We need a part that locks a crimped contact into a polycarbonate housing for good. The contact is pushed in from the rear, at any angle about its axis, and must then resist a 50 N tug on its wire at up to 115 °C.

Measure from a step in the housing's bore, positive to the rear. Ahead of the step the bore is 6.5 mm; behind it, 7.1 mm opening to 7.15 mm at 8.4 mm. The part also goes in from the rear. The contact is a 5.5 mm tube with six barbs, each 36 degrees wide and 6.3 mm over; their blunt rear faces come to rest level with the step. The tube must be able to pass right through. Allow the contact a few tenths of float. Quantity: 1,000,000 a year.

The barbs must push something aside by 0.4 mm and then find it back in place, so this is spring steel: 301 stainless strip, 0.2 mm thick, stamped in a progressive die and rolled into an eight-sided hoop. The flats let the leaves bend straight.

- Four legs, 5.4 mm long, stand on the step and set the depth.
- Four fingers between them close to the tube's 5.5 mm and end 0.3 mm behind the barbs. Going in strains them by 3 x 0.2 x 0.4 / (2 x 4.85²) = 0.5%.
- With four fingers against six barbs, some overlap at every angle: at least 0.85 mm², or 59 MPa at 50 N.
- Eight claws flare out at the rear. The hoop is pressed in hot, and the plastic closes behind them. They bear on about 2.4 mm², so 50 N gives 21 MPa.

CAD program (CadQuery, mm):

```python
"""Retainer. The bore's step is at x = 0, and the rear is toward -x."""

from math import cos, radians, sin, tan
import cadquery as cq

SOCKET_L = 35
BARREL_D = 5.5
SEAM = 0.04
KNEE = 0.25  # from a hoop to a leaf's first bend
LEG_L, HOOP_L, CLAW_L, CLAW_H, FINGER_H, FLOAT = 5.4, 1, 1, 0.3, 0.45, 0.3
RETAINER_L = LEG_L + HOOP_L + CLAW_L
SIDES, INSIDE, RADIUS, STRIP = 8, 3.2, 1, 0.2  # leaves need flats, so a hoop is many-sided
LEAVES = [
    (range(0, 8, 2), [(-LEG_L, 0), (0, 0)]),  # legs, which stand on a step of the bore
    (range(1, 8, 2), [(-LEG_L, 0), (KNEE - LEG_L, 0), (-FLOAT, FINGER_H)]),  # fingers, which drop in behind the contact's barbs
    (range(8), [(-LEG_L - HOOP_L, 0), (-LEG_L - HOOP_L - KNEE, 0), (-RETAINER_L, -CLAW_H)]),  # claws; it is pressed in hot, and the plastic closes behind them
]

turn = 360 / SIDES
flat_width = 2 * (INSIDE - RADIUS) * tan(radians(180 / SIDES))


def rounded_prism(apothem, radius):
    corner = apothem / cos(radians(turn / 2))
    angles = [radians(turn * (k + 0.5)) for k in range(SIDES)]
    return (
        cq.Workplane("YZ", origin=(-LEG_L - HOOP_L, 0, 0))
        .polyline([(corner * cos(a), corner * sin(a)) for a in angles])
        .close()
        .extrude(HOOP_L)
        .edges("|X")
        .fillet(radius)
    )


result = rounded_prism(INSIDE + STRIP, RADIUS + STRIP).cut(rounded_prism(INSIDE, RADIUS))

for flats, path in LEAVES:
    leaf = (
        cq.Workplane("XZ", origin=(0, 0, -INSIDE))
        .polyline([(x, z - STRIP) for x, z in path] + path[::-1])
        .close()
        .extrude(flat_width / 2, both=True)
    )
    for k in flats:
        result = result.union(leaf.rotate((0, 0, 0), (1, 0, 0), turn * k))

result = result.cut(cq.Workplane("XY").box(SOCKET_L, SEAM, BARREL_D, centered=(True, True, False)))
```
